This body stands on a circuit board and receives the plug of a motor drive's switch wires. Heights are from the board, and other distances from the row of pins.

- Ten round pins of 1 mm at 2.5 mm pitch. They reach 2.8 mm below the board's face and 8.1 mm above it, and the body must hold them upright.
- Plug nose: 5 × 24.8 mm, enters 6 mm deep. A key 1.5 mm wide stands 0.6 mm out of one long side, 6.2 mm off the middle.
- The panel's outer face is 9.5 mm up, and the mouth should stand slightly proud of it. The window is 27.5 mm wide and begins 4.4 mm from the pins, on the key's side.
- On the other side a metal jack begins at 5.05 mm.
- 24 V signals. The cable may be tugged with 30 N.
- 5,000 a year.

The job is to insulate, guide and hold pins, which suits moulded PA6: tough enough for repeated plugging.

The body is 10.1 mm high, so its mouth stands 0.6 mm out of the panel. The cavity is the plug's nose with 0.2 mm of play, and its key groove is in one long side only, so the plug can't go in the wrong way round. Below it 3.9 mm of solid plastic remain. The pins are pressed into holes 0.04 mm too small there, which keeps them upright for plugging.

The play is sized for moulding: over 25 mm, header and plug can each be about 0.1 mm off either way, so with 0.06 mm of play some plugs would be up to 0.14 mm too wide and jam. With 0.2 mm in cavity and key groove, the widest plug just enters the narrowest header. This makes the cavity 5.2 × 25 mm and still leaves 0.9 mm of wall.

The body reaches 4.1 mm to the key's side and 3.5 mm to the other. The extra leaves 0.9 mm of wall behind the key groove, as on the opposite side, and the jack stays 1.55 mm away. At 26.9 mm wide it has 0.3 mm of play on each side in the window.

The model, in CadQuery:

```python
"""IO header."""

import cadquery as cq

IO_POLES = 10
IO_PITCH = 2.5
IO_HEADER = dict(front=-4.1, back=3.5, width=26.9, height=10.1)
IO_NOSE = dict(length=5, width=24.8, height=6)
IO_PIN_D = 1
PLUG_GRIP = 0.04  # interference of pins and plugs that hold by friction
NOSE_PLAY = 0.2  # header and plug can each be 0.1 off


def block(size):
    return (
        cq.Workplane("XY")
        .box(size["back"] - size["front"], size["width"], size["height"], centered=(False, True, False))
        .translate((size["front"], 0, 0))
    )


def nose(size, play=0):
    """What of a plug enters its header, with a key along one side."""
    key = (
        cq.Workplane("XY")
        .center(-size["length"] / 2, size["width"] / 4)
        .rect(1.2 + play, 1.5 + play)
        .extrude(-(size["height"] + play))
    )
    return (
        cq.Workplane("XY")
        .rect(size["length"] + play, size["width"] + play)
        .extrude(-(size["height"] + play))
        .union(key)
    )


size = IO_HEADER
nose_size = IO_NOSE
pin_d = IO_PIN_D

result = (
    block(size)
    .cut(nose(nose_size, NOSE_PLAY).translate((0, 0, size["height"])))
    .faces("<Z")
    .workplane(origin=(0, 0, 0))
    .rarray(1, IO_PITCH, 1, IO_POLES)
    .hole(pin_d - PLUG_GRIP)
)
```
